Battery and radio stand in a boat's round-bilged hull under a hatch. This part holds their port ends; a mirrored one holds the others. Sizes in mm from the hatch's axis (port, aft) and up from the keel.

- Hull inside: floor at 3, flat to about 50 out; about 110 out at 40 up and 132 out at 100 up; deck at about 166, raised to 174 within about 130 of the axis. Two bosses for the hatch's screws, about 17 wide, hang from it down to 163, at 114 out and 30 forward and aft.
- It enters through the bare 216 cut-out. Later a hatch collar, 215 in diameter, hangs down to 148.
- Battery: 151 across, 65 along, 94 high, 2.05 kg, centred 20.5 aft, base at 24.
- Radio box: 130 across, 35 along, 80 high, from 37 to 72 forward, base at 38.
- A strap 20 wide, 1.5 thick, must pass beneath and close over both.
- No fastening through the hull. Rough handling; 300 a year.

Polyethylene foam grips without screws, cushions knocks and does not soak up water. At 300 a year it is sawn and milled from block, with no mould.

The outer profile follows bilge and side and is up to 3 mm fuller than the hull at its corners. Pushed outward, the piece wedges itself between floor, side and deck. The battery then keeps it there.

It is 104 mm wide and 153 long, a diagonal of 185, so it passes the 216 cut-out. A tray in one piece across the hull would not.

Up to 80 mm it is solid round two pockets, whose floors lie at 24 and 38. Above that only a horn remains, which reaches up under the deck. It is cut to a radius of 108.5 and so clears the hatch's collar by 1 mm. The two bosses press 4 mm into its top, where the foam gives way.

A channel of 22 × 6 mm along the underside takes the strap.

CAD program (FreeCAD, mm):

```python
"""Port tray. Wedged between bilge and deck. The battery keeps the two halves apart."""

import FreeCAD as App
import Part
from FreeCAD import Vector

WALL = 3.2  # skin of the hull
COLLAR_D = 215
BATTERY = (151, 65, 94)
BATTERY_Y = 20.5
BATTERY_Z = 24
BATTERY_TOP = BATTERY_Z + BATTERY[2]
TRAY_X, TRAY_Y, TRAY_Z, TRAY_TOP, POCKET_R = 31, (-86, 67), WALL, 80, 5.5
HORN_Y, HORN_R, HORN_TOP = -60, COLLAR_D / 2 + 1, 167  # each half reaches up under the deck, and round the hatch's collar
TRAY_SECTION = [(TRAY_X, TRAY_Z), (62, TRAY_Z), (112, 40), (135, 100), (133, HORN_TOP), (TRAY_X, HORN_TOP)]  # up to 3 fuller than the hull at its outer corners
STRAP_X = 48
CHANNEL_W, CHANNEL_H = 22, 6  # in the underside of each half, for its strap
CASE = (130, 80, 25)
COVER_H = 10
RADIO_Y = BATTERY_Y - BATTERY[1] / 2 - 25  # its back; fingers pass between it and the battery
RADIO_DEEP, RADIO_Z = CASE[2] + COVER_H, BATTERY_TOP - CASE[1]
POCKETS = [(BATTERY[0] / 2, BATTERY_Y, BATTERY[1], BATTERY_Z), (CASE[0] / 2, RADIO_Y - RADIO_DEEP / 2, RADIO_DEEP, RADIO_Z)]  # x of the end, y of the middle, width, floor

section = [Vector(x, TRAY_Y[0], z) for x, z in TRAY_SECTION]
tray = Part.Face(Part.makePolygon(section + section[:1])).extrude(Vector(0, TRAY_Y[1] - TRAY_Y[0], 0))

tray = tray.cut(Part.makeCylinder(HORN_R, HORN_TOP, Vector(0, 0, TRAY_TOP)))
tray = tray.cut(Part.makeBox(4 * HORN_R, HORN_R, HORN_TOP, Vector(-2 * HORN_R, HORN_Y - HORN_R, TRAY_TOP)))

for end, y, wide, floor in POCKETS:
    pocket = Part.makeBox(2 * end, wide, TRAY_TOP, Vector(-end, y - wide / 2, floor))
    upright = [e for e in pocket.Edges if e.BoundBox.ZLength > TRAY_TOP / 2]
    tray = tray.cut(pocket.makeFillet(POCKET_R, upright))

tray = tray.cut(Part.makeBox(CHANNEL_W, TRAY_Y[1] - TRAY_Y[0], CHANNEL_H, Vector(STRAP_X - CHANNEL_W / 2, TRAY_Y[0], TRAY_Z)))

result = tray.removeSplitter()
Part.show(result)
```
